- Lifts one corner of a 51 g quadcopter; turns clockwise seen from above.
- Datum: the top face of the motor's neck, 4 mm across, on the rotor axis.
- The shaft, 1.5 mm in diameter, stands 3.0 mm above that face.
- The motor's bell, 13.5 mm across, lies 1.1 mm below it.
- A round guard surrounds the blades from 0.6 to 5.2 mm above the datum, with an inner radius of 24.1 mm at its narrowest.
- Thrust: 0.125 N in a hover, 0.3 N at full throttle.
- Torque up to 2.2 mN m, speed up to 40,000 rpm.
- Must stay on the shaft in damp and cold, yet be replaceable by pupils.
- 6,000 a year.

I mould it in PA6, which is tough enough for blades that strike things. The gate is in the middle of the hub, so the three blades fill alike.

The blades sweep 42.8 mm and keep 2.7 mm from the guard. They are cambered, about 9 mm wide at most, and thin from 0.9 mm near the root to 0.7 mm at the tip, with a 0.4 mm land at the trailing edge. At 40,000 rpm each pulls on the hub with 0.0001 kg x 4,190² x 0.012 m = 21 N, about 7 MPa at the root.

Nylon swells in damp, so the bore is 1.45 mm, +0.02 / -0.045. Even at 1.47 mm it is 0.03 mm tighter than the shaft. It is 3.1 mm deep, so the hub seats on the neck before the shaft bottoms. A 0.25 mm lead-in guides the shaft.

CAD program (CadQuery, mm):

```python
"""Propeller CW."""

import math
import cadquery as cq

DRAFT = 1
FINE_DRAFT = 0.6
SHAFT_D = 1.5
HUB_D, HUB_H, BLADES = 5.7, 3.7, 3
HUB_BORE_D, HUB_BORE, HUB_LEAD_IN = SHAFT_D - 0.05, 3.1, 0.25  # grips the standard 1.5 mm motor shaft all round
HUB_HOLE_D, HUB_HOLE_R = 1, 1.8
BLADE = [  # radius, leading edge (y, z), trailing edge (y, z), thickness
    (2, (1.6, 2.8), (-1.5, 1.1), 1),
    (6.3, (3.9, 3), (-3.4, 0.7), 0.9),
    (10.5, (4.6, 3.1), (-4.3, 0.7), 0.8),
    (15.8, (3.8, 3.1), (-3.5, 1.4), 0.75),
    (21.2, (2.7, 3.1), (-2.8, 2.1), 0.7),
]
BLADE_CAMBER, BLADE_TAIL = 0.04, 0.4  # camber as a share of the chord; land at the trailing edge: the thinnest blade that fills, and in translucent nylon only
CHORD_STEPS = 6


def lean(height, angle=DRAFT):
    return height * math.tan(math.radians(angle))


def camber(lead, trail, hand, share, lift=0):
    """The point of a blade section's middle line at this share of its chord from the nose, raised by lift."""
    y, z = (a + share * (b - a) for a, b in zip(lead, trail))
    return hand * y, z + 4 * BLADE_CAMBER * share * (1 - share) * (lead[0] - trail[0]) + lift


def aerofoil(lead, trail, thick, hand):
    """From the tail over the back, round the nose and along the face: a round nose, thickest at a third of the chord, and a fine tail."""
    points = []
    for k in range(-CHORD_STEPS, CHORD_STEPS + 1):
        share = (k / CHORD_STEPS) ** 2
        half = (thick - BLADE_TAIL / 3) * math.sqrt(27 * share) * (1 - share) / 4 + share * BLADE_TAIL / 2
        points.append(camber(lead, trail, hand, share, math.copysign(half, -k)))
    return points


hand = -1

sections = []
for radius, lead, trail, thick in BLADE:
    points = aerofoil(lead, trail, thick, hand)
    section = cq.Workplane("YZ", origin=(radius, 0, 0)).spline(points, parameters=range(len(points))).close()
    sections.append(section.val())
blade = cq.Workplane(obj=cq.Solid.makeLoft(sections))

prop = cq.Workplane(obj=cq.Solid.makeCone(HUB_D / 2, HUB_D / 2 - lean(HUB_H, FINE_DRAFT), HUB_H))
prop = prop.faces(">Z").edges().fillet(0.25)
for k in range(BLADES):
    prop = prop.union(blade.rotate((0, 0, 0), (0, 0, 1), k * 360 / BLADES))

bore = cq.Workplane("XY").circle(HUB_BORE_D / 2).extrude(HUB_BORE)
lead_in = cq.Workplane(obj=cq.Solid.makeCone(HUB_BORE_D / 2 + HUB_LEAD_IN, HUB_BORE_D / 2, HUB_LEAD_IN))
holes = cq.Workplane("XY").polarArray(HUB_HOLE_R, 45, 360, 4).circle(HUB_HOLE_D / 2).extrude(HUB_H)

result = prop.cut(bore).cut(lead_in).cut(holes)
```
